This shaft carries a belt pulley at one end and the wave generator of a strain-wave reducer at the other, in a robot's elbow. It runs at up to 5,200 rpm, reversing, with 1.2 N m at peak.

Positions along the axis are from the reducer's output face, plus toward the pulley:
- Wave generator: 10 mm bore with a 3 mm keyway, from −32.5 to −20. It must not creep along the shaft. A 14 mm hole in the reducer's back gives access.
- Two ball bearings, 12 × 24 × 6, at −3 to +3 and +7 to +13. Their outer rings are held from outside, at −3 and +13.
- Pulley: 10 mm bore, 3 mm keyway, 11 mm wide, starting at +14.5.
- The cover's inside is at +29.
- The reducer's bore round the shaft is 21 mm.

The torque is small: on the 8.2 mm left under a keyseat, less a 4 mm thread in the end, 1.2 N m makes about 12 MPa. The bores of the neighbours set the diameters, so plain C45 steel, turned and blackened, is enough.

A 14 mm collar, 4 mm long, stands between the bearings. With the outer rings shut in from both ends, it fixes the shaft both ways without a circlip. The bearing seats are 12.007 mm for a light press, and the shaft next to them is 11.98 mm, so the rings slide up to their seats freely.

Both ends step down to 9.98 mm, which gives the wave generator and the pulley a shoulder each. Both have a keyseat 3 mm wide and 1.8 mm deep.

The wave generator's end has an M4 thread, 10 mm deep, for a screw and washer put in through the 14 mm hole. The shaft stops 0.3 mm short of the hub's face, so the washer clamps the hub and not the shaft.

The part in CadQuery (millimetres):

```python
"""J3 input shaft.

z runs toward the pulley from the joint's middle plane; the reducer's output face is at z = 46.
"""

import cadquery as cq

LEAD_IN = 0.4  # chamfer on bores, spigots and shaft ends
TIGHT = 0.007
SLIP = 0.02
KEYS = {10: (3, 1.8, 1.4)}  # DIN 6885, by the shaft: width, depth in the shaft, depth in the hub
KEY_LENGTH = 10
PITCH = {4: 0.7}

# reducer
length = 38
shaft = 10
hub_length = 16
sunk = 3.5
end_screw = 4

# fork
face = 46
recess = 3
hub = 60
bearing = (12, 24, 6)
belt_width = 9
CARRIER_LIP = 1

pulley_face, pulley_width = hub + 0.5, belt_width + 2
inner_bearing, outer_bearing = face - recess, hub - CARRIER_LIP - bearing[2]
cap = face - length
washer_seat, cam_shoulder = cap + 2 + sunk, cap + 2 + hub_length
keys = [cam_shoulder - 1 - KEY_LENGTH / 2, pulley_face + pulley_width / 2]
start, end = washer_seat + 0.3, pulley_face + pulley_width + 1

# Cam and pulley each sit against a shoulder, on keys.
d, _, width = bearing
stub, slip, seat = (shaft - SLIP) / 2, (d - SLIP) / 2, (d + TIGHT) / 2  # radii
collar = d / 2 + 1
small = LEAD_IN / 2  # lead-in on the low shoulders

# The (r, z) corners of the turned piece, with a lead-in on each square outer corner.
half_section = [
    (0, start),
    (stub - LEAD_IN, start),
    (stub, start + LEAD_IN),
    (stub, cam_shoulder),
    (slip - small, cam_shoulder),
    (slip, cam_shoulder + small),
    (slip, inner_bearing),
    (seat, inner_bearing + 0.5),
    (seat, inner_bearing + width),
    (collar - small, inner_bearing + width),
    (collar, inner_bearing + width + small),
    (collar, outer_bearing - small),
    (collar - small, outer_bearing),
    (seat, outer_bearing),
    (seat, outer_bearing + width - 0.5),
    (slip, outer_bearing + width),
    (slip, hub + 0.5 - small),
    (slip - small, hub + 0.5),
    (stub, hub + 0.5),
    (stub, end - LEAD_IN),
    (stub - LEAD_IN, end),
    (0, end),
]
piece = cq.Workplane("XZ").polyline(half_section).close().revolve(360, (0, 0, 0), (0, 1, 0))

# cam keyseat and pulley keyseat
key_width, key_depth, _ = KEYS[shaft]
keyseats = (
    cq.Workplane("YZ", origin=(shaft / 2 - key_depth, 0, 0))
    .pushPoints([(0, middle) for middle in keys])
    .slot2D(KEY_LENGTH, key_width, 90)
    .extrude(key_depth)
)
piece = piece.cut(keyseats)

# end thread
depth = 2.5 * end_screw
drill_depth = depth + 3 * PITCH[end_screw]
core = end_screw - PITCH[end_screw]
thread = cq.Workplane("XY", origin=(0, 0, start)).circle(end_screw / 2).extrude(depth)
drill = cq.Workplane("XY", origin=(0, 0, start)).circle(core / 2).extrude(drill_depth)
piece = piece.cut(thread).cut(drill)

result = piece
```
